On the front of a door operator's gearbox this part carries the position sensor's shaft and helps to hold the electric box. Measure from the gearbox's front face, on its centreline at output-shaft height. The face has M6 holes 27 mm to either side, 10 up and 40 down. The sensor shaft runs across, 49.1 mm forward and 35.1 down, in two flanged bushes of 14 mm outside, with the flanges' outer faces 80 mm from the centre. The sensor, 50 mm across and 28 long, sits inside on the left, on M4 screws 19 mm above and below the shaft. The box's back is 85 mm forward, with #10-32 screws 90 mm to either side, 60 up and 68 down. On the right a 5 mm cable enters 70 mm forward at datum height, and a chain guard's #10-32 screw is 59 forward and 83 up. The motor's flange, 168 mm across and centred 32 mm behind the front face, begins 87 mm up. Indoors, dusty; 2,000 a year.

The shaft needs two bearings in line and the box needs four fixings, all off one flat face. A U of 2 mm galvanised sheet gives both: a web on the gearbox and two cheeks reaching forward, with outer faces 158 mm apart so that the bushes' 1 mm flanges end at 80 mm. Both bush holes are cut in one blank, so no weld comes between them.

At the front, four tabs 24 mm high turn outwards, where their screws can be reached from inside the box. The #10-32 screws cut their threads in 4.1 mm holes. The web's 7 mm holes give the M6 screws some play for lining up.

The web stops 23 mm up and the cheeks at 74 mm, below the motor's flange. Only the right cheek has an ear, to 91 mm, for the guard's screw; it lies far enough forward to pass the flange. That cheek also has a 12 mm hole for the cable's grommet, and the left one the sensor's two screw holes. Each cheek has a 20 mm window.

The part in CadQuery (millimetres):

```python
"""Limit enclosure.

The origin is on the axis of the gearbox's worm, 32 mm behind the gearbox's front face, at output-shaft height.
Forward is -Y, right is +X and up is +Z.
"""

import math
import cadquery as cq

CENTRES = 50  # worm to output shaft
CASE_FRONT = -32
BOX_BACK = -117
CHASSIS_T = 2
M6_CLEAR = 6.6
M4_CLEAR = 4.5
SCREW_PILOT = 4.1
FRONT_HOLES = [(x, h) for x in (-27, 27) for h in (10, -40)]
LIP = 20
CHAIN_CENTRES = 135.7
CHAIN_FALL = 15
LIMIT_Y = CENTRES - CHAIN_CENTRES * math.cos(math.radians(CHAIN_FALL))
LIMIT_H = -CHAIN_CENTRES * math.sin(math.radians(CHAIN_FALL))
LIMIT_BUSH = (12.03, 14, 9, 20, 1)  # bore, outside, length, flange, its thickness; an E-ring keeps each in
LIMIT_HALF, LIMIT_BOTTOM, LIMIT_WEB_TOP = 79, -80, 23
LIMIT_TOP, LIMIT_TOP_Y, LIMIT_EAR_Y, LIMIT_EAR_TOP = 74, -51, -84, 91
LIMIT_WINDOW, LIMIT_COVER_SCREW, LIMIT_CABLE_AT = (-63, 57, 20), (-91, 83), (-102, 0)
LIMIT_BOX_SCREWS, LIMIT_TAB = [(90, 60), (90, -68)], 24
SENSOR_SCREWS = 38
LEADS_GROMMET = (12, 8, 16)

t, front, back = CHASSIS_T, BOX_BACK + 2 * CHASSIS_T, CASE_FRONT - 2 * CHASSIS_T
flat = LIMIT_HALF - 2 * t  # half the web's width between its bends
outer, inner = 2 * t * math.sqrt(0.5), t * math.sqrt(0.5)  # to the middle of each bend's arcs

# The web, with the bend at each end
enclosure = (
    cq.Workplane("XY", origin=(0, 0, LIMIT_BOTTOM))
    .moveTo(-LIMIT_HALF, back)
    .threePointArc((-flat - outer, back + outer), (-flat, CASE_FRONT))
    .lineTo(flat, CASE_FRONT)
    .threePointArc((flat + outer, back + outer), (LIMIT_HALF, back))
    .lineTo(LIMIT_HALF - t, back)
    .threePointArc((flat + inner, back + inner), (flat, CASE_FRONT - t))
    .lineTo(-flat, CASE_FRONT - t)
    .threePointArc((-flat - inner, back + inner), (t - LIMIT_HALF, back))
    .close()
    .extrude(LIMIT_WEB_TOP - LIMIT_BOTTOM)
)
enclosure = enclosure.cut(
    cq.Workplane("XZ", origin=(0, CASE_FRONT, 0))
    .pushPoints(FRONT_HOLES)
    .circle((M6_CLEAR + 0.4) / 2)
    .extrude(t)
)

for side in (-1, 1):
    x = side * LIMIT_HALF
    top = [(LIMIT_EAR_Y, LIMIT_TOP), (LIMIT_EAR_Y, LIMIT_EAR_TOP), (front, LIMIT_EAR_TOP)] if side > 0 else [(front, LIMIT_TOP)]
    cheek = (
        cq.Workplane("YZ", origin=(x, 0, 0))
        .polyline([(front, LIMIT_BOTTOM), (back, LIMIT_BOTTOM), (back, LIMIT_WEB_TOP), (LIMIT_TOP_Y, LIMIT_TOP), *top])
        .close()
        .extrude(-side * t)
        .edges("|X")
        .filter(lambda e: e.Center().y > front + 1 and e.Center().z > LIMIT_WEB_TOP + 1)
        .fillet(t)
    )
    holes = [LIMIT_WINDOW, (LIMIT_Y, LIMIT_H, LIMIT_BUSH[1] + 0.1)]
    if side > 0:
        holes += [(*LIMIT_CABLE_AT, LEADS_GROMMET[0]), (*LIMIT_COVER_SCREW, SCREW_PILOT)]
    else:
        holes += [(LIMIT_Y, LIMIT_H + s * SENSOR_SCREWS / 2, M4_CLEAR) for s in (-1, 1)]
    for y, h, d in holes:
        cheek = cheek.cut(
            cq.Workplane("YZ", origin=(x, 0, 0)).center(y, h).circle(d / 2).extrude(-side * t)
        )
    enclosure = enclosure.union(cheek)

    # Tabs bent outwards at the front, for the screws to the box
    bend_x = x + side * t
    for across, h in LIMIT_BOX_SCREWS:
        tab = (
            cq.Workplane("XY", origin=(0, 0, h - LIMIT_TAB / 2))
            .moveTo(x - side * t, front)
            .threePointArc((bend_x - side * outer, front - outer), (bend_x, BOX_BACK))
            .lineTo(x + side * LIP, BOX_BACK)
            .lineTo(x + side * LIP, BOX_BACK + t)
            .lineTo(bend_x, BOX_BACK + t)
            .threePointArc((bend_x - side * inner, front - inner), (x, front))
            .close()
            .extrude(LIMIT_TAB)
        )
        screw = (
            cq.Workplane("XZ", origin=(0, BOX_BACK, 0))
            .center(side * across, h)
            .circle(SCREW_PILOT / 2)
            .extrude(-t)
        )
        enclosure = enclosure.union(tab.cut(screw))

result = enclosure
```
